In each leg of a motion platform a belt links a motor to a screw beside it. This housing holds the two together and passes the leg's thrust on.

Datum: the screw's axis, on the face of the flat cover that closes the housing below; x points to the motor.

1. Above, at 40 mm, sits a 75 mm square bearing block with a register of 60 mm, 3 mm high. Four M8 screws on a 56.5 mm square rise into it. A 57 mm ring hangs 8.5 mm below it.
2. The motor's axis is at x = 100. It stands on a plate 88 mm square and 12 mm thick, top face at 40 mm, clamped by four M5 screws at ±18 and ±32 from that axis.
3. The plate must shift 2 mm each way along x. Its lug, 20 mm wide with corners of 3 mm radius, hangs to 12 mm above the cover, at x = 127 to 137, with an M4 thread at 17 mm.
4. The pulleys' toothed parts fill 2 to 22 mm and are up to 51 mm across; their 33 mm hubs reach up to 30 mm.
5. Thrust: 12 kN either way if a drive runs away.
6. The cover, 10 mm thick, takes the thrust on to the leg's lower joint. Four M5 screws come up through it at x = 47, y = ±37.5 and x = 137, y = ±27. Two 6 mm dowels place it, at (-8, -37.5) and (60, 37.5). At x = -38.5, y = ±38.5 it has M5 threads for two screws from above, as the block under the joint keeps a key away below.

Yearly need: 300.

Thrust runs through the screw end, while the motor end only has to be stiff and let the plate slide. One block of 6061-T6, 188 × 88 × 40 mm, does both. It is milled, with the belt pocket cut from below and the step and register from above.

The pocket is 24 mm deep. Round the screw its side walls are 12.5 mm thick and the roof 16 mm. The four M8 heads sit in deep counterbores with 8 mm of metal above them: 3,000 N / (π × 13 × 8) = 9 N/mm² in shear. The 60 mm bore goes right through, so it centres the bearing block and clears the ring.

At the motor end a 12 mm step brings the plate's top flush. The floor under it is 4 mm, with four slots that give the clamp screws 2 mm each way. The lug moves in a 22 mm notch, and a countersunk M4 screw through the 4 mm end wall draws it out to tension the belt. The notch ends at x = 140, in pocket and roof alike. If it ended at 139, the lug's 3 mm corners would meet the notch's 5.5 mm corners after 1.5 mm outward, 0.5 mm short of the need; at 140 they meet only after 2.5 mm.

The part in CadQuery (millimetres):

```python
"""Belt housing."""

import math
import cadquery as cq

YOKE_H = 32  # from the middle of the leg's lower joint up to the cover; HOUSING_Z and TENSION_Z count from there too
LEAD_IN = 0.5
DOWEL_PRESS = 0.02
BOX_W, BOX_R, BELT_C = 88, 3, 100
COVER_T, HOUSING_H = 10, 40
HOUSING_Z = YOKE_H + COVER_T
COVER_SCREWS = [(x, s * y) for x, y in ((47, 37.5), (137, 27)) for s in (-1, 1)]
HEEL_SCREWS, HEEL_SEAT = [(-38.5, s * 38.5) for s in (-1, 1)], (9, 8)  # no key reaches these two from below, so they go in from above and their tips show below the cover
COVER_DOWELS, COVER_DOWEL_HOLE, COVER_THREAD = [(-8, -37.5), (60, 37.5)], (10, 12), (12, 16)
POCKET_H, POCKET_W, POCKET_R, BAY_W, BAY_X, POCKET_END = 24, 63, 5.5, 75, 68, 128
NOTCH_W, NOTCH_END, PULLEY_HOLE, TAKE_UP = 22, 140, 55, 2  # at full take-up the lug's corners still clear the notch's
PLATE_T = 12
STEP_X = BELT_C - BOX_W / 2 - TAKE_UP - 0.5
CLAMP_SCREWS = [(x, y) for x in (-18, 18) for y in (-32, 32)]
TENSION_Z = 59
TIE_PITCH = 56.5
TIE_SEAT = 8
REGISTER_D = 60
TAP_DRILL = {4: 3.3, 5: 4.2, 6: 5, 8: 6.8, 12: 10.2}
CLEARANCE = {4: 4.5, 5: 5.5, 6: 6.6, 8: 9}
COUNTERBORE = {5: 9.5, 6: 11, 8: 14}
COUNTERSINK = 9.2  # for ISO 10642 M4


def ring(diameter, start=45, count=4):
    """Holes evenly spaced on a circle."""
    turns = [math.radians(start + 360 * k / count) for k in range(count)]
    return [(diameter / 2 * math.cos(turn), diameter / 2 * math.sin(turn)) for turn in turns]


TIE_SCREWS = ring(TIE_PITCH * math.sqrt(2))


def bore(points, diameter, depth):
    """A hole up from each point of the underside."""
    return cq.Workplane("XY").pushPoints(points).circle(diameter / 2).extrude(depth)


def tapped(points, size, depth, drilled):
    """A blind thread with its tapping hole."""
    return bore(points, size, depth).union(bore(points, TAP_DRILL[size], drilled))


def dowel_hole(points, diameter, depth, drilled):
    """A blind hole, reamed to its depth."""
    return bore(points, diameter, depth).union(bore(points, round(diameter) - 0.2, drilled))


def rounded_box(x_min, x_max, width, height, radius):
    """A block from x_min to x_max with rounded upright edges."""
    return (
        cq.Workplane("XY")
        .box(x_max - x_min, width, height, centered=(False, True, False))
        .edges("|Z")
        .fillet(radius)
        .translate((x_min, 0, 0))
    )


KEY_HOLES = [(BELT_C + x, y) for x, y in CLAMP_SCREWS]


def belt_pocket():
    """The room for belt and pulleys."""
    run = rounded_box(-POCKET_W / 2, BELT_C, POCKET_W, POCKET_H, POCKET_R)
    bay = rounded_box(BAY_X, POCKET_END, BAY_W, POCKET_H, POCKET_R)
    return run.union(bay)


def pulley_window():
    """The way through the housing's roof for the motor's pulley and the motor plate's lug."""
    notch = rounded_box(BELT_C, NOTCH_END, NOTCH_W, HOUSING_H, POCKET_R)
    return bore([(BELT_C, 0)], PULLEY_HOLE, HOUSING_H).union(notch)


step = cq.Workplane("XY", origin=(STEP_X, 0, HOUSING_H - PLATE_T)).box(
    BELT_C, 2 * BOX_W, PLATE_T, centered=(False, True, False)
)

# the clamp screws slide in these
slots = (
    cq.Workplane("XY", origin=(0, 0, POCKET_H))
    .pushPoints(KEY_HOLES)
    .slot2D(2 * TAKE_UP + CLEARANCE[5], CLEARANCE[5])
    .extrude(HOUSING_H)
)

top = cq.Workplane("XY", origin=(0, 0, HOUSING_H))
tensioner = cq.Workplane("YZ", origin=(BELT_C + BOX_W / 2, 0, TENSION_Z - HOUSING_Z))

housing = (
    rounded_box(-BOX_W / 2, BELT_C + BOX_W / 2, BOX_W, HOUSING_H, BOX_R)
    .cut(step)
    .cut(belt_pocket())
    .cut(pulley_window())
    .cut(slots)
    .copyWorkplane(top)
    .cskHole(REGISTER_D, REGISTER_D + 2 * LEAD_IN, 90)
    .cut(bore(TIE_SCREWS, CLEARANCE[8], HOUSING_H))
    .cut(bore(TIE_SCREWS, COUNTERBORE[8], HOUSING_H - TIE_SEAT))
    .cut(tapped(COVER_SCREWS, 5, *COVER_THREAD))
    .copyWorkplane(top)
    .pushPoints(HEEL_SCREWS)
    .cboreHole(CLEARANCE[5], *HEEL_SEAT)
    .cut(dowel_hole(COVER_DOWELS, 6 - DOWEL_PRESS, *COVER_DOWEL_HOLE))
    .copyWorkplane(tensioner)
    .cskHole(CLEARANCE[4], COUNTERSINK, 90, depth=BOX_W / 4)
)

result = housing
```
